This plate closes the outer side of a short track. Positions are from the drive wheel's axis, u toward the idler and v across. M8 screws hold the wheel's stub at (0, 0) and spacers at (90, ±49) and (261, ±40). M6 screws hold two roller axles at u = 152, v = 59.5 and u = 201, v = 54.1, below the centre line; left and right tracks are mirror images. The idler's M8 screw, with a 16 mm washer, sits at u = 321 and must be set from 319 to 340 to tension the belt, then clamped against a pull of 300 N. The belt's inner face runs at radius 91 about the wheel and 56.2 about the idler, and the plate must stay inside it. The belt's teeth reach 3.4 mm further in; a guide rib keeps the belt's edge about 4 mm from the plate's inner side. The wheel may load its screw with 330 N. It meets stones and mud. Twenty are needed a year.

Staying within the belt's inner face gives the outline: an arc of 90 mm at the wheel, one of 55 mm centred at u = 319, and their tangents. The plate then covers nearly all of the wheels. It also overlaps the belt's teeth by up to 2.4 mm, and there the 4 mm gap at the belt's edge keeps it from rubbing.

The roller holes are cut both above and below the centre line. Two spare holes cost seconds on the laser, and one plate then serves all four corners.

In 2.5 mm of 6061-T6, 330 N on an M8 screw presses with only 17 MPa. The idler's slot is 8.4 mm wide and lets the screw travel from u = 316 to 344. Round it the outer face has a recess 18 mm wide and 1 mm deep for the washer, milled after cutting.

The blank is flat, so there is nothing to bend. Its edges are deburred after cutting, so that the paint holds there.

The model, in CadQuery:

```python
"""End outer plate."""

import math
import cadquery as cq

CLEARANCE = {3: 3.4, 4: 4.5, 5: 5.5, 6: 6.6, 8: 9}
BELT_TOOTH = 3.4
WHEEL_R = 91
IDLER_R = 52.8
IDLER_U = 321
TAPER = math.degrees(math.asin((WHEEL_R - BELT_TOOTH - IDLER_R) / IDLER_U))  # lays the end belt's lower run flat
PLATE_R = 90
PLATE_TIP_R = 55
PLATE_TIP_U = 319
END_OUTER_T = 2.5
END_POSTS = [(90, 49), (90, -49), (261, 40), (261, -40)]
ROLLER_D = 24
ROLLER_Z = WHEEL_R - BELT_TOOTH - ROLLER_D / 2
END_ROLLERS = [(u, (u * math.sin(math.radians(TAPER)) - ROLLER_Z) / math.cos(math.radians(TAPER))) for u in (152, 201)]
SLOT_U, SLOT_RUN, SLOT_RECESS, SLOT_RECESS_W = 330, 28, 1, 18


def polar(r, angle, centre=(0, 0)):
    return centre[0] + r * math.cos(math.radians(angle)), centre[1] + r * math.sin(math.radians(angle))


def pear(big, small, reach):
    """Two circles, reach apart along x, and their tangents."""
    lean = math.degrees(math.acos((big - small) / reach))
    a, b, c, d = polar(big, lean), polar(big, -lean), polar(small, -lean, (reach, 0)), polar(small, lean, (reach, 0))
    return (
        cq.Workplane("XY")
        .moveTo(*a)
        .threePointArc((-big, 0), b)
        .lineTo(*c)
        .threePointArc((reach + small, 0), d)
        .close()
    )


t = END_OUTER_T

result = (
    pear(PLATE_R, PLATE_TIP_R, PLATE_TIP_U)
    .extrude(t)
    .faces(">Z")
    .workplane(origin=(0, 0, 0))
    .pushPoints(END_POSTS + [(0, 0)])
    .hole(CLEARANCE[8])
    .faces(">Z")
    .workplane(origin=(0, 0, 0))
    .pushPoints([(u, s * v) for u, v in END_ROLLERS for s in (-1, 1)])
    .hole(CLEARANCE[6])
    .faces(">Z")
    .workplane(origin=(SLOT_U, 0, 0))
    .slot2D(SLOT_RUN + 8.4, 8.4)
    .cutThruAll()
    .faces(">Z")
    .workplane(origin=(SLOT_U, 0, 0))
    .slot2D(SLOT_RUN + SLOT_RECESS_W, SLOT_RECESS_W)
    .cutBlind(-SLOT_RECESS)
)
```
